Design the carrier for a 20 mm cross shaft in a robot's wrist; it is used in four places, 2,000 a year. Measure along the shaft from the point where its mitre gear's axes meet. The gear is 68.5 mm across and its back, with shim, ends at 49 mm. The housing has a 70 mm bore and an outer face at 116 mm, with four M6 threads on an 86 mm circle. In three of the places a belt pulley starts at 125 mm or slightly further out, and its belt pulls at 138. Two bearings, 20 x 42 x 12, carry the shaft, and a 20 x 35 x 7 seal keeps the gear oil from the belt in three of the places. In one of these three the carrier reaches through the housing's wall and is also the pivot of the wrist's swinging housing: a bearing 70 x 110 x 20 sits on its outside at 66 to 86 mm, and an oil seal 70 x 110 x 7 runs on it at 87 to 94 mm. The peak torque is 42 N m, on a pulley of 30.6 mm pitch radius, with speeds up to 3,400 rpm. Gear, shaft and bearings should go in as one set.

The gear is smaller than the housing bore, so a flanged sleeve can carry everything in from outside, already shimmed. I turn it from C45 bar, since both bearing seats must share an axis with the 69.98 mm spigot. Turning alone won't do where the pivot's oil seal runs: the spigot's band from 85 to 96 mm is induction-hardened to at least 45 HRC and plunge-ground to size, so that no spiral pumps oil past the lip. The gear passes that seal on its way into a closed housing, where no foil could be taken off its teeth again. To spare the lip, the outer edges of the teeth are rounded and smoothed, and teeth and lip are greased; at 68.5 mm across, the gear stretches the lip less than the spigot does.

The bearings go to the two ends, at 49 to 61 and 111 to 123 mm. The belt's working pull is 42 / 0.0306 = 1,370 N, 21 mm outside the outer bearing's middle. With 62 mm between bearings, that bearing sees about 1,830 N from this pull, and more from the tension that stays in the belt's slack side; a closer pair would see more.

Each bearing rests against its own inner shoulder, so the shaft can clamp the set from both ends. The seal sits just inside the outer bearing, which stays dry. The flange is 100 mm across and 7 mm thick, and ends at 123 mm, 2 mm short of the nearest pulley.

The model, in FreeCAD:

```python
"""Cartridge."""

import math

import FreeCAD as App
import Part
from FreeCAD import Vector

bond = 0.03  # play for retaining compound
lead = 0.8  # lead-in chamfers
clear = {3: 3.4, 4: 4.5, 5: 5.5, 6: 6.6, 8: 9, 10: 11, 12: 13.5, 16: 17.5, 20: 22, 24: 26}
fork_y = 116
cartridge_d = 70
cartridge_pcd, cartridge_count, cartridge_m = 86, 4, 6
bevel_back = 48


def polar(r, angle, x=0, y=0):
    return x + r * math.cos(math.radians(angle)), y + r * math.sin(math.radians(angle))


def turned(profile):
    """Revolves (radius, height) about the Z axis."""
    points = [Vector(r, 0, z) for r, z in profile]
    section = Part.Face(Part.makePolygon(points + points[:1]))
    return section.revolve(Vector(0, 0, 0), Vector(0, 0, 1), 360)


def skin(z, *steps):
    """(radius, height) along (diameter, to), starting at that height."""
    return [p for (d, b), a in zip(steps, (z, *(to for d, to in steps))) for p in ((d / 2, a), (d / 2, b))]


def stepped(z, outside, inside):
    """The profile of a hub from its steps (diameter, to), chamfered at both ends."""
    def eased(points, way):
        (r0, z0), (r1, z1) = points[0], points[-1]
        return [(r0 + way * lead, z0), (r0, z0 + lead), *points[1:-1], (r1, z1 - lead), (r1 + way * lead, z1)]
    return eased(skin(z, *outside), -1) + eased(skin(z, *inside), 1)[::-1]


cartridge_top, cartridge_bearings = fork_y + 7, (bevel_back + 1, fork_y - 5)
shaft_seal_y = cartridge_bearings[1] - 9
upper_bores = [(35, cartridge_bearings[1]), (42 + bond, cartridge_top)]  # a seal 20 x 35 x 7, and a bearing 6004 on its dry side

low = cartridge_bearings[0]
body = turned(stepped(
    low,
    [(cartridge_d - 0.02, fork_y), (100, cartridge_top)],
    [(42 + bond, low + 12), (35, low + 14), (30, shaft_seal_y), *upper_bores],
))

holes = []
for k in range(cartridge_count):
    x, y = polar(cartridge_pcd / 2, 360 * k / cartridge_count)
    holes.append(Part.makeCylinder(clear[cartridge_m] / 2, cartridge_top - fork_y + 2, Vector(x, y, fork_y - 1)))

result = body.cut(holes)
Part.show(result)
```
